The lower half of a camera head's skin. Datum: where lens and tilt axes cross; x forward, y toward the arm, z up.
- Upper shell: meets it at z 0 with this outline: a barrel 88.8 mm across at x 45, tapering by 1° a side to x -51, its tail crowned to x -58; a side drum 75.4 across to y 46.5; a neck 51.4 across to y 54. Inside its edge a rebate runs up to z 2 and leaves 0.95 mm of skin. No light may show through the joint.
- Cradle tabs: undersides at z 0, with 3.3 mm holes at x, y (-43, ±35.5) and (29, -35.5). Above them the upper shell has posts for 2.9 mm screws.
- Bezel: its notched ribs grip a lip of 80.4 mm bore at x 43.2 to 45.4; a key 1.2 mm thick at the bottom sets its angle.
- Inside: the cradle needs radius 40.3 round the lens, back to x -49, the drive 34.4 round the tilt axis.
- Outside: the arm begins at y 55, the platter 72.5 below the axis.
- Handling loads only; 4,000 a year.

Split at the level of the lens, this half draws straight down, so its mould needs no slides. It is PC-ABS with a 2 mm wall, which leaves about 0.4 mm round the cradle at the tail.

Three posts rise to z 0 under the cradle's tabs. Each holds a 6.2 mm well that lets the screw's head in from below and leaves 2.5 mm of plastic to clamp. Thus the screws pull both shells onto the tabs and none shows from above. Ribs 1.1 mm thick tie the posts to the wall.

At the joint the two outer edges stay 0.4 mm apart as an even shadow line. A thin lap stands up inside it to z 1.7, into the upper shell, and blocks the light. Its top stays 0.3 mm below the roof of the upper shell's rebate; with no gap there, a thin tab or a tall lap would keep the posts from clamping the tabs. It still stands 1.5 mm past the upper shell's edge. The front ends in the lip for the bezel's ribs. A 1.5 mm slot at its lowest point takes the key with a little play.

The part in build123d (millimetres):

```python
"""Lower shell."""

import functools
import math
from build123d import *

WALL = 2  # covers and head shells
SEAM = 0.4  # shadow gap between two covers
CLEAR = {2: 2.2, 2.2: 2.5, 2.9: 3.3, 3: 3.4}  # clearance holes
SHELL_WELL = 6.2
NOSE_X = 61
BARREL_X, BARREL_R, TAPER = 45, 44.4, 1
TAIL_X, TAIL_CROWN = -51, 7
DRUM_R, DRUM_Y, DRUM_ARC, DRUM_BLEND, DRUM_ROUND = 37.7, 46.5, 40, 1.2, 1.5
NECK_R, NECK_Y, NECK_END, NECK_ROUND = 25.7, 51.3, 54, 0.6
LIP_BORE, LIP_CONE, LIP_PLAY, SHELL_LAP = 40.2, 4, 0.1, 2  # the shells' front wall is a shallow cone, open but for a lip
LAP_PLAY = 0.3  # from the lap's top to the roof of the upper shell's rebate, so that the posts meet the tabs first
HOOK_T = 1.2
HOOK_R = (36.8, 42.1)
SHELL_SCREWS = [(-43, 35.5), (-43, -35.5), (29, -35.5)]
WELL_Z = -2.5
UP = (Align.CENTER, Align.CENTER, Align.MIN)


def tan(degrees):
    return math.tan(math.radians(degrees))


def outline(corners, plane=Plane.XY):
    """A closed face. A third number makes the side that arrives there an arc of that radius, bulging left."""
    with BuildSketch(plane) as sketch:
        with BuildLine():
            for a, b in zip(corners, [*corners[1:], corners[0]]):
                if len(b) == 3:
                    RadiusArc(a[:2], b[:2], b[2])
                else:
                    Line(a[:2], b)
        make_face()
    return sketch.sketch


def turned(corners, axis=Axis.Z):
    """A body of revolution from its (radius, height) profile."""
    plane = Plane(origin=(0, 0, 0), x_dir=(0, 1, 0), z_dir=(0, 0, -1)) if axis == Axis.X else Plane.XY if axis == Axis.Y else Plane.XZ
    with BuildPart() as body:
        revolve(outline(corners, plane), axis)
    return body.part


def peg(d, start, end, draft=1.0, axis=Axis.Z):
    """A boss or core pin, d across at its tip (end), that widens toward its root (start)."""
    return turned([(0, start), (d / 2 + abs(end - start) * tan(draft), start), (d / 2, end), (0, end)], axis)


def rod(d, start, end, axis=Axis.Z):
    return peg(d, start, end, 0, axis)


def rib(x0, x1, t, start, end, draft=1.0, y=0.0):
    """A rib or pad from x0 to x1, t thick at its tip (end), that widens toward its root (start)."""
    grow = 2 * abs(end - start) * tan(draft)
    with BuildPart() as body:
        for z, more in ((start, grow), (end, 0)):
            with BuildSketch(Plane.XY.offset(z)):
                with Locations(((x0 + x1) / 2, y)):
                    Rectangle(abs(x1 - x0) + more, t + more)
        loft(ruled=True)
    return body.part


def barrel_r(x, inset=0.0):
    return BARREL_R - (BARREL_X - x) * tan(TAPER) - inset


def barrel_profile(inset):
    r, x, front = barrel_r(TAIL_X, inset), TAIL_X + 0.75 * inset, BARREL_X - inset
    crown = x - (TAIL_X - TAIL_CROWN + inset)
    return [(0, x - crown), (r, x, -(r**2 + crown**2) / (2 * crown)), (barrel_r(front, inset), front), (0, front + LIP_CONE)]


def drum_profile(inset):
    end = NECK_END + inset
    return [(0, 0), (DRUM_R - inset + DRUM_Y * tan(1), 0), (DRUM_R - inset, DRUM_Y - 0.6 * inset),
            (NECK_R - inset, NECK_Y - 0.8 * inset, inset - DRUM_ARC), (NECK_R - inset, end), (0, end + 3)]


@functools.cache
def head_body(inset=0.0):
    """Barrel, drum and neck."""
    with BuildPart() as body:
        add(turned(barrel_profile(inset), Axis.X).rotate(Axis.X, 180))
        add(turned(drum_profile(inset), Axis.Y).rotate(Axis.Y, 180))
        if not inset:
            fillet(body.edges().filter_by(GeomType.BSPLINE), DRUM_BLEND)
            for y, round_by in ((DRUM_Y, DRUM_ROUND), (NECK_END, NECK_ROUND)):
                fillet(body.edges().filter_by(GeomType.CIRCLE).filter_by(Plane.XZ).filter_by_position(Axis.Y, y - 0.01, y + 0.01), round_by)
    return body.part


@functools.cache
def head_room():
    with BuildPart() as room:
        add(head_body(WALL))
        add(rod(2 * LIP_BORE, BARREL_X - 5, NOSE_X, Axis.X).rotate(Axis.X, 180))
    return room.part


def half_of(body, z, keep):
    with BuildPart() as half:
        add(body)
        split(bisect_by=Plane.XY.offset(z), keep=keep)
    return half.part


def shell_bosses(d, tip, way):
    """Three posts along the pull, each tied to the wall by a rib."""
    with BuildPart() as bosses:
        for x, y in SHELL_SCREWS:
            with Locations(Pos(x, y) * Rot(0, 0, math.copysign(90, y))):
                add(peg(d, way * BARREL_R, tip, 0.6))
                add(rib(0, 10, 1.1, way * BARREL_R, way * 3, 0.5))
        add(head_body(WALL / 4), mode=Mode.INTERSECT)
    return bosses.part


@functools.cache
def make_lower_shell():
    with BuildPart() as lap:
        add(half_of(head_body(WALL / 2 + 0.05), SHELL_LAP - LAP_PLAY, Keep.BOTTOM))
        split(bisect_by=Plane.XY.offset(-1))
        split(bisect_by=Plane.XZ.offset(1 - NECK_END))
    with BuildPart() as shell:
        add(half_of(head_body(), -SEAM / 2, Keep.BOTTOM))
        add(lap.part)
        add(head_room(), mode=Mode.SUBTRACT)
        add(shell_bosses(SHELL_WELL + 3, 0, -1))
        with Locations(SHELL_SCREWS):
            add(peg(SHELL_WELL, -BARREL_R, WELL_Z, 0.6), mode=Mode.SUBTRACT)
            add(rod(CLEAR[2.9], WELL_Z - 1, 0), mode=Mode.SUBTRACT)
        with Locations((BARREL_X, 0, -HOOK_R[1] - LIP_PLAY)):  # a slot in the lip takes the bezel's key
            Box(3 * WALL, HOOK_T + 3 * LIP_PLAY, 3 * WALL, align=UP, mode=Mode.SUBTRACT)
    return shell.part


result = make_lower_shell()
```
